We need the front end of a screw actuator, 500 a year. It holds the unit in a welding gun and guides and seals a 35 mm rod. Measure from the front face of its rear flange.

- Gun: cheeks 95 mm apart; M12 screws 23 and 55 mm ahead, rows 54 apart.
- Housing: joint 12 mm behind, 90 mm spigot 6.5 long, eight M6 cap screws on a 138 circle; a 4 mm dowel stands 5 mm out of it on a 132 circle, 20° to the right of the bottom seen from behind.
- Side plates: flange faces 140 apart, M6 at 7 mm behind, rows 47 apart.
- Guide tube: 62 mm pilot, 8 long; 85 mm flange seated 15 ahead; six M5 on a 74 circle.
- Bumper 47 mm across, its front face 56 ahead; bush 39 × 30 from there forward; then rod seal 45 × 7 and 47 mm scraper with retaining ring.
- Bellows cuff: 70 mm seat, 66 to 85 ahead.
- Underneath: breather M16 × 1.5, drain M10 × 1.

Peak thrust is 20 kN. Expect weld spatter outside.

Nearly everything here is round and shares the rod's axis, so I turn it from a 6061-T6 slug and mill the flats, holes and ports. The body is 120 mm round with flats at 95. M12 threads 18 mm deep, 1.5 diameters, suit aluminium.

Behind the guide tube's seat the 90 mm bore leaves 2.5 mm of wall at the flats. The whole section there, less the breather's recess and hole, is about 3,400 mm², so 20 kN gives only 6 MPa. The flats meet the flange with R3 and the round with R1.5.

A 1 mm web with a 36 mm hole separates bush and seal: the bush goes in from the rear, the seal from the front. The 47.5 mm bumper seat is 1 mm deep. A bead 1.2 mm high keeps the bellows' cuff from slipping off. The breather sits in a 7 mm deep recess, within the 120 mm round, and opens into the 90 mm bore. The drain reaches the 62 mm bore.

CAD program (build123d, mm):

```python
"""Nose."""

import math
from build123d import *

EDGE = 0.5  # chamfer on edges
LEAD = 1  # chamfer where a seal, bearing or thread starts
PITCH = {3: 0.5, 4: 0.7, 5: 0.8, 6: 1, 12: 1.75}
TAP_DRILL = {3: 2.5, 4: 3.3, 5: 4.2, 6: 5, 10: 9, 12: 10.2, 16: 14.5}
CLEARANCE = {3: 3.4, 4: 4.5, 5: 5.5, 6: 6.6}
COUNTERBORE = {5: 10, 6: 11}
BODY_D, BODY_AF = 154, 135
FLANGE_T, FLANGE_W = 12, 140
FRONT_L = 58
HOUSING_L = 152
CARRIER_L = 20
FRONT_X = FLANGE_T
HOUSING_X = FRONT_X + FRONT_L
CARRIER_X = HOUSING_X + HOUSING_L
COVER_X = CARRIER_X + CARRIER_L
TIE_PCD, TIE_M, TIE_SINK = 138, 6, 6.5
TIE_ANGLES = [quarter + angle for quarter in (0, 90, 180, 270) for angle in (30, 60)]
NOSE_SPIGOT_D = 90
DOWEL_D = 4
DOWEL_DEPTH = 5.5
DOWEL_PCD = 132
DOWEL_TIGHT, DOWEL_FREE = DOWEL_D - 0.02, DOWEL_D + 0.1
DOWEL_ANGLES = {FRONT_X: 290, HOUSING_X: 250, CARRIER_X: 290, COVER_X: 250}  # one dowel clocks each joint
NOSE_D, NOSE_AF, NOSE_L = 120, 95, 66
NOSE_BLEND, FLAT_BLEND = 1.5, 3  # where the round and the flats meet the flange
COLLAR_D, COLLAR_L = 70, 19
LIP_H, LIP_W = 1.2, 1.5  # beads that keep the bellows' cuffs on
SNOUT_D, SNOUT_L = 54, 17
COLLAR_X = -NOSE_L - COLLAR_L
SNOUT_X = COLLAR_X - SNOUT_L
MOUNT_M, MOUNT_XS, MOUNT_ROWS, MOUNT_TAP, MOUNT_MOUTH = 12, (-55, -23), 54, 18, 13.5
BREATHER_X = -16
BREATHER_M = 16
BREATHER_PITCH = 1.5
BREATHER_TAP = 10.5
BREATHER_H = 7
BREATHER_ROOM_D = 28
DRAIN_X = -43
DRAIN_M = 10
DRAIN_PITCH = 1
DRAIN_TAP = 12
PLATE_GROOVE = (FLANGE_W - BODY_AF) / 2
PLATE_M = 6
PLATE_SCREW_XS = (7, 47, 233)
PLATE_ROWS = 47
PLATE_TAP = 12.5
STROKE, POSE = 152, 3
BUMPER_T = 6
BUMPER_SEAT_D, BUMPER_SEAT = 47.5, 1
STOP_RING_L = 7.5
STOP_RING_GAP = 1.5
FLOOR_X = 182  # closed end of the rotor's bore
STOP_RING_X = FLOOR_X - STOP_RING_GAP - STOP_RING_L
REAR_STOP_X = STOP_RING_X + BUMPER_SEAT
NUT_L = 55
BELL_WALL = 5
NUT_RING_L = 6
BELL_END_X = REAR_STOP_X - BUMPER_T - POSE
NUT_X = BELL_END_X - NUT_RING_L - NUT_L
BELL_X = NUT_X - BELL_WALL
FRONT_STOP_X = BELL_X + POSE - STROKE - BUMPER_T
BUSH_D, BUSH_L, BUSH_LIP, BUSH_LIP_D = 39, 30, 1, 36
ROD_SEAL_D = 45
ROD_SEAL_ROOM = 8
SCRAPER_D = 47
SCRAPER_T = 2
BORE_CLIP_GROOVE_D = 49.5
BORE_CLIP_GROOVE_W = 1.85
ROD_SEAL_X = FRONT_STOP_X - BUSH_L - BUSH_LIP - ROD_SEAL_ROOM
BORE_CLIP_X = ROD_SEAL_X - SCRAPER_T - BORE_CLIP_GROOVE_W
TUBE_X = -15
TUBE_PILOT_D = 62
TUBE_PCD = 74
TUBE_M = 5
TUBE_TAP = 12.5
TUBE_ANGLES = [60 * k for k in range(6)]
UP = (Align.CENTER, Align.CENTER, Align.MIN)
DOWN = (Align.CENTER, Align.CENTER, Align.MAX)


def chamfered(outside, bore):
    """Two lists of (diameter, z) or (diameter, z, chamfer), both from front to rear, as (radius, z) with the chamfers drawn."""
    loop = outside + bore[::-1]
    drawn = []
    for before, (d, z, *cut), after in zip(loop[-1:] + loop, loop, loop[1:] + loop[:1]):
        corner = Vector(d / 2, z)
        points = [corner + (Vector(p[0] / 2, p[1]) - corner).normalized() * cut[0] for p in (before, after)] if cut else [corner]
        drawn.append([(p.X, p.Y) for p in points])
    return sum(drawn[:len(outside)], []), sum(drawn[len(outside):], [])[::-1]


def half_section(outside, bore):
    """The sketch that a turned piece is revolved from."""
    outer, inner = chamfered(outside, bore)
    with BuildSketch(Plane.XZ) as section:
        with BuildLine():
            Polyline(*outer, *inner[::-1], close=True)
        make_face()
    return section.sketch


def around(pcd, angles):
    return [(pcd / 2 * math.cos(math.radians(a)), pcd / 2 * math.sin(math.radians(a))) for a in angles]


def on_face(z, way, points):
    """Places at (x, y) on a face that looks forward (-1) or rearward (1)."""
    return [Plane((x, y, z), z_dir=(0, 0, way)).location for x, y in points]


def on_flanks(width, stations, rows):
    """Places in two rows on both side flats."""
    return [Plane((side * width / 2, row * rows / 2, z), z_dir=(side, 0, 0)).location for side in (1, -1) for z in stations for row in (1, -1)]


def on_round(d, z, side=1):
    """A place on top of (1) or under (-1) a diameter."""
    return Plane((0, side * d / 2, z), z_dir=(0, side, 0)).location


def blind_hole(d, depth):
    Cylinder(d / 2, depth, align=DOWN, mode=Mode.SUBTRACT)


def drilled_depth(depth, pitch):
    return depth + 2 * pitch


def tapped_hole(m, depth, pitch=None):
    blind_hole(m, depth)
    blind_hole(TAP_DRILL[m], drilled_depth(depth, pitch or PITCH[m]))


def counterbored_hole(m, sink, depth):
    blind_hole(COUNTERBORE[m], sink)
    blind_hole(CLEARANCE[m], depth)


def dowel_hole(joint, z, way, d):
    with Locations(*on_face(z, way, [DOWEL_POINTS[joint]])):
        blind_hole(d, DOWEL_DEPTH)
        if d == DOWEL_TIGHT:  # reamed
            blind_hole(DOWEL_D - 0.2, DOWEL_DEPTH + 1)


def four_flats(width=BODY_AF):
    Box(width, BODY_AF, 4 * HOUSING_L, mode=Mode.INTERSECT)


TIE_POINTS = around(TIE_PCD, TIE_ANGLES)
DOWEL_POINTS = dict(zip(DOWEL_ANGLES, around(DOWEL_PCD, DOWEL_ANGLES.values())))
TUBE_POINTS = around(TUBE_PCD, TUBE_ANGLES)
BREATHER_PLACE = on_round(NOSE_D - 2 * BREATHER_H, BREATHER_X, -1)
DRAIN_PLACE, DRAIN_DEPTH = on_round(NOSE_D, DRAIN_X, -1), (NOSE_D - TUBE_PILOT_D) / 2 + 1


def nose_profile():
    bush_x, lip = FRONT_STOP_X - BUSH_L, COLLAR_D + 2 * LIP_H
    clip_end = BORE_CLIP_X + BORE_CLIP_GROOVE_W
    outside = [(SNOUT_D, SNOUT_X, EDGE), (SNOUT_D, COLLAR_X), (lip, COLLAR_X, EDGE), (lip, COLLAR_X + LIP_W), (COLLAR_D, COLLAR_X + LIP_W),
               (COLLAR_D, -NOSE_L), (NOSE_D, -NOSE_L, EDGE), (NOSE_D, 0), (BODY_D, 0, EDGE), (BODY_D, FLANGE_T)]
    bore = [(SCRAPER_D, SNOUT_X, EDGE), (SCRAPER_D, BORE_CLIP_X), (BORE_CLIP_GROOVE_D, BORE_CLIP_X), (BORE_CLIP_GROOVE_D, clip_end), (SCRAPER_D, clip_end),
            (SCRAPER_D, ROD_SEAL_X), (ROD_SEAL_D, ROD_SEAL_X, 0.3), (ROD_SEAL_D, bush_x - BUSH_LIP), (BUSH_LIP_D, bush_x - BUSH_LIP), (BUSH_LIP_D, bush_x), (BUSH_D, bush_x),
            (BUSH_D, FRONT_STOP_X, EDGE), (BUMPER_SEAT_D, FRONT_STOP_X), (BUMPER_SEAT_D, FRONT_STOP_X + BUMPER_SEAT, 0.3),
            (TUBE_PILOT_D, FRONT_STOP_X + BUMPER_SEAT), (TUBE_PILOT_D, TUBE_X, LEAD), (NOSE_SPIGOT_D, TUBE_X), (NOSE_SPIGOT_D, FLANGE_T, LEAD)]
    return outside, bore


with BuildPart() as nose:
    revolve(half_section(*nose_profile()), Axis.Z)
    fillet(nose.edges().filter_by(GeomType.CIRCLE).filter_by_position(Axis.Z, 0, 0).sort_by(SortBy.RADIUS)[0], NOSE_BLEND)
    four_flats(FLANGE_W)
    with BuildSketch(Plane.XZ) as flats:  # mounting flats
        with Locations((NOSE_AF / 2, 0)):
            Rectangle(NOSE_D / 2, NOSE_L, align=(Align.MIN, Align.MAX))
        fillet(flats.vertices().group_by(Axis.X)[0].sort_by(Axis.Y)[-1], FLAT_BLEND)
        mirror(about=Plane.YZ)
    extrude(amount=NOSE_D / 2, both=True, mode=Mode.SUBTRACT)
    with Locations(*on_face(0, -1, TIE_POINTS)):
        counterbored_hole(TIE_M, TIE_SINK, FLANGE_T)
    with Locations(*on_flanks(NOSE_AF, MOUNT_XS, MOUNT_ROWS)):
        tapped_hole(MOUNT_M, MOUNT_TAP)
        Cone(MOUNT_M / 2 - LEAD, MOUNT_MOUTH / 2, (MOUNT_MOUTH - MOUNT_M) / 2 + LEAD, align=DOWN, mode=Mode.SUBTRACT)
    with Locations(*on_flanks(FLANGE_W, PLATE_SCREW_XS[:1], PLATE_ROWS)):
        tapped_hole(PLATE_M, PLATE_TAP + PLATE_GROOVE)
    with Locations(*on_face(TUBE_X, 1, TUBE_POINTS)):
        tapped_hole(TUBE_M, TUBE_TAP)
    with Locations(BREATHER_PLACE):
        Cylinder(BREATHER_ROOM_D / 2, BREATHER_H, align=UP, mode=Mode.SUBTRACT)
        tapped_hole(BREATHER_M, BREATHER_TAP, BREATHER_PITCH)
    with Locations(DRAIN_PLACE):
        tapped_hole(DRAIN_M, DRAIN_TAP, DRAIN_PITCH)
        blind_hole(TAP_DRILL[DRAIN_M], DRAIN_DEPTH)
    dowel_hole(FRONT_X, FLANGE_T, 1, DOWEL_FREE)

result = nose.part
```
